Four battery blocks stand side by side in a tray and must not jump out while the vehicle travels on a lorry. Design what holds them down.

Zero is the middle of the row, with y along it, in mm. Each block is 223 wide along the row, 513 across it, and weighs 58 kg. The tops lie 227 above the floor plate. The tray ends at y = ±456. The floor plate has M10 threads on the row's middle line at y = ±464.

On every block, caps of 28 diameter stand 60 and 180 either side of the middle line and must stay free. The terminals are further out, at 215.

Assume the blocks push up with their own weight, 2.3 kN in all. Two rows per vehicle, 24 pieces a year.

One bar along the middle line reaches all four blocks and needs only the two threads outside the tray. The caps leave a strip 92 mm wide. The bar is 60 mm wide, which keeps 16 mm to the caps on either side and stays far from the terminals.

The blocks push up along a span of 928 mm: 2.3 kN x 928 / 8 = 267 Nm. At 60 x 12 mm the section modulus is 1,440 mm³ and the stress 185 MPa, below the 235 MPa yield of S235. A 10 mm bar would reach 267 MPa and stay bent.

It is laser cut from plate, 962 mm long, with an 11 mm hole at each end for a long M10 screw down to the floor plate. There are 17 mm of metal beyond each hole's centre. Powder coating protects the steel and keeps bare metal off the battery cases.

The model, in build123d:

```python
"""Battery clamp. Its underside, which lies on the blocks' tops, is z = 0."""

from build123d import *

TIE_Y = 464
CLAMP_T = 12
CLEAR = {3: 3.4, 4: 4.5, 5: 5.5, 6: 6.6, 8: 9, 10: 11, 12: 13.5, 16: 17.5, 20: 22}
ON = (Align.CENTER, Align.CENTER, Align.MIN)
UNDER = (Align.CENTER, Align.CENTER, Align.MAX)
CUT = Mode.SUBTRACT


def holes(places, d, depth):
    """Holes that go down from each place."""
    with Locations(*places):
        Cylinder(d / 2, depth, align=UNDER, mode=CUT)


with BuildPart() as clamp:
    Box(60, 2 * TIE_Y + 34, CLAMP_T, align=ON)
    holes([Pos(0, s * TIE_Y, CLAMP_T) for s in (-1, 1)], CLEAR[10], CLAMP_T)

result = clamp.part
```
